Job: carry the main cable socket on the base of a small robot, and close the opening behind it. All positions are from the middle of the opening, y upward.

The base is cast aluminium. Its flat face is 80 mm wide and about 178 mm high, with 10 mm corners, and must hold the whole panel. The opening is 50 x 140 mm. There are M4 threads at x = ±31.5, y = ±60 mm.

The socket's middle lies at y = 4 mm. Its flange is 44 x 118 mm and rests on the outside; its body, 30 x 80 mm, passes through. Its two M4 screws are 106 mm apart, one above the other, and come from outside, where nobody can hold a nut behind. The plug is pushed in and pulled by hand, and the socket's earthed shell should bond the panel. Indoor use, 20 a year.

The panel is a flat plate of 3 mm 6061 aluminium, laser-cut and powder coated. It is 74 x 168 mm with 8 mm corners, so it stays 3 mm inside the casting's sides and about 5 mm inside its top and bottom.

The socket's screws decide the rest. Threads cut in 3 mm aluminium would wear with repeated changes, and loose nuts can't be reached. Two M4 clinch nuts are therefore pressed in from behind, at y = 57 and -49 mm. Both lie within the 140 mm opening, so they don't foul the casting. They also carry the earth from the socket to the panel.

The window is 32 x 82 mm, 1 mm larger all round than the socket's body. Some 9 mm of metal remains between it and each nut's hole, which takes the push and pull of the plug. Four 4.5 mm holes fit the casting's threads.

CAD program (build123d, mm):

```python
"""Connector panel."""

from build123d import *

CLEAR = {3: 3.4, 4: 4.5, 5: 5.5, 6: 6.6, 8: 9.0, 10: 11.0}  # ISO 273 medium
CLINCH_HOLE = {4: 5.4, 5: 6.4}
BOX_Z = (18.0, 198.0)
PANEL = (74.0, 168.0, 3.0)
PANEL_SCREWS = (63.0, 120.0)
SOCKET_Z = 112.0
SOCKET_WINDOW = (32.0, 82.0)
SOCKET_SCREWS = 106.0
HANGING = (Align.CENTER, Align.CENTER, Align.MAX)
CUT = Mode.SUBTRACT


def corners_of(across, along, z=0.0, x=0.0):
    return [(x + i * across / 2, j * along / 2, z) for i in (-1, 1) for j in (-1, 1)]


def pair(pitch, z=0.0, along_y=False):
    return [(0, side * pitch / 2, z) if along_y else (side * pitch / 2, 0, z) for side in (-1, 1)]


def drilled(d, depth, spots):
    """Holes that go in against the z axis of each spot."""
    with Locations(*spots):
        Cylinder(d / 2, depth, align=HANGING, mode=CUT)


def clinch_holes(d, thick, spots):
    drilled(CLINCH_HOLE[d], thick, spots)


def rounded(width, height, corner, plane=Plane.XY, at=(0, 0)):
    with BuildSketch(plane) as sketch:
        with Locations(at):
            RectangleRounded(width, height, corner)
    return sketch.sketch


BOX_MIDDLE = sum(BOX_Z) / 2
PANEL_NUTS = [(0, SOCKET_Z - BOX_MIDDLE + y, PANEL[2]) for _, y, _ in pair(SOCKET_SCREWS, 0, True)]

t = PANEL[2]
with BuildPart() as panel:
    extrude(rounded(*PANEL[:2], 8), t)
    extrude(rounded(*SOCKET_WINDOW, 2, at=(0, SOCKET_Z - BOX_MIDDLE)), t, mode=CUT)
    drilled(CLEAR[4], t, corners_of(*PANEL_SCREWS, t))
    clinch_holes(4, t, PANEL_NUTS)

result = panel.part
```
